Two of a motor's three phases enter through this part, a blade in a plastic power socket that also reaches the motor's connection board. Heights are from the motor axis; fore and aft is from the socket's middle plane.

The customer's plug takes a blade 2.4 (fore and aft) by 0.8, with its tip at height 38.6. The blade comes up from inside through a 2.44 x 0.84 slot in the plastic, whose underside is at 31.8. Plugging in pushes it down and unplugging pulls it up. Epoxy is poured round everything below the slot later.

The board stands upright, from 4.6 to 6.2 forward, and has a 2 mm plated hole at height 27.8 for soldering. The nearest contacts are 3.5 away.

Current is 5.4 A continuous and 16.9 A for 3 s. Make 60,000 a year.

One flat stamping does the whole job, so there is no joint between blade and board. C260 brass, 0.8 thick and tinned, suits both the plug's springs and the solder.

The blade is 2.4 wide with 0.5 chamfers at its tip to lead it into the plug. Below the plastic the stem widens forward by 1.2. This shoulder stops against the underside at 31.8 and takes the pull of unplugging; the epoxy takes the push.

At height 27.8 a tail 1.5 high runs forward to 6.8, so it stands 0.6 out of the board for the solder. Its diagonal is 1.7, which enters the 2 mm hole freely, and its end is chamfered.

The tail is the weakest section: 1.5 x 0.8 = 1.2 mm², or 4.5 A/mm² at rated current and 14 for the 3 s peak. Since nothing is bent, neighbours keep 2.7 mm between them.

CAD program (build123d, mm):

```python
"""Short contact."""

from functools import cache
from build123d import *

PORT_AT = -82.7
BLADE_W = 2.4
BLADE_T = 0.8
BLADE_POINT = 0.5
CONTACT_TOP = 38.6
CONTACT_ROWS = (24.6, 27.8)
SHOULDER_W = 1.2
TAIL_W = 1.5
CONTACT_END = -75.9
PORT_BOSS_UNDER = 31.8


def blade_outline(top, foot):
    """A pointed blade, which its slot keeps from turning, on a stem whose shoulder stops under the socket's floor."""
    with BuildSketch() as sketch:
        with Locations((-BLADE_W / 2, foot)):
            Rectangle(BLADE_W, top - foot, align=(Align.MIN, Align.MIN))
            chamfer(sketch.vertices().group_by(Axis.Y)[-1], BLADE_POINT)
            Rectangle(BLADE_W + SHOULDER_W, PORT_BOSS_UNDER - foot, align=(Align.MIN, Align.MIN))
    return sketch.sketch


def phase_contact(row):
    """A blade of the power socket, with a pointed tail that reaches forward into the connection board."""
    with BuildPart() as part:
        with BuildSketch() as blank:
            add(blade_outline(CONTACT_TOP, row - TAIL_W / 2))
            with Locations((0, row)):
                Rectangle(CONTACT_END - PORT_AT, TAIL_W, align=(Align.MIN, Align.CENTER))
            chamfer(blank.vertices().group_by(Axis.X)[-1], 0.3)
        extrude(amount=BLADE_T)
    return part.part


@cache
def make_short_contact():
    return phase_contact(CONTACT_ROWS[1])


result = make_short_contact()
```
